- Joins two thin wing skins, edge to edge, along a seam that runs the wing's full length.
- Skins: 0.61 mm aluminium, 0.2 mm apart at the seam, locally flat or nearly so.
- The wing's end plates have their inner faces 2,229.9 mm apart.
- Ribs cross the seam inside; each can be notched up to 20 mm wide and 3 mm deep.
- The outside must stay smooth.
- Load: shear along the seam of about 1 N per mm, when one wing actuator pushes alone.
- Sun, rain and vibration.
- Eight a year.

The shear is small, so what counts is a continuous bond and a flat backing. I saw plain 6061-T6 strip, 19.05 x 1.6 mm, and glue it under both skins. No rivet heads break the outer surface.

Each skin overlaps the strip by about 9.4 mm. At 1 N per mm the adhesive sees roughly 0.1 MPa, so the width is there for handling and glue gaps rather than strength. At 1.6 mm the strip is more than twice as thick as the skins and keeps both edges level between ribs.

It is 2,228.9 mm long, 0.5 mm short of each end plate, and can be laid in after the plates are fixed. In one piece it needs no joint. It also fits the notches allowed in the ribs, where it helps to set their angle.

The strip is left uncoated for bonding.

The part in CadQuery (millimetres):

```python
"""Wing strap."""

import cadquery as cq

WING_HALF = 1118
END_RIB_T = 3.04
STRAP, STRAP_HALF = (19.05, 1.6), WING_HALF - END_RIB_T - 0.5  # width and thickness; half the length, 0.5 short of the end plate

strap = cq.Workplane("XY").workplane(offset=-STRAP[1]).rect(2 * STRAP_HALF, STRAP[0]).extrude(STRAP[1])

result = strap
```
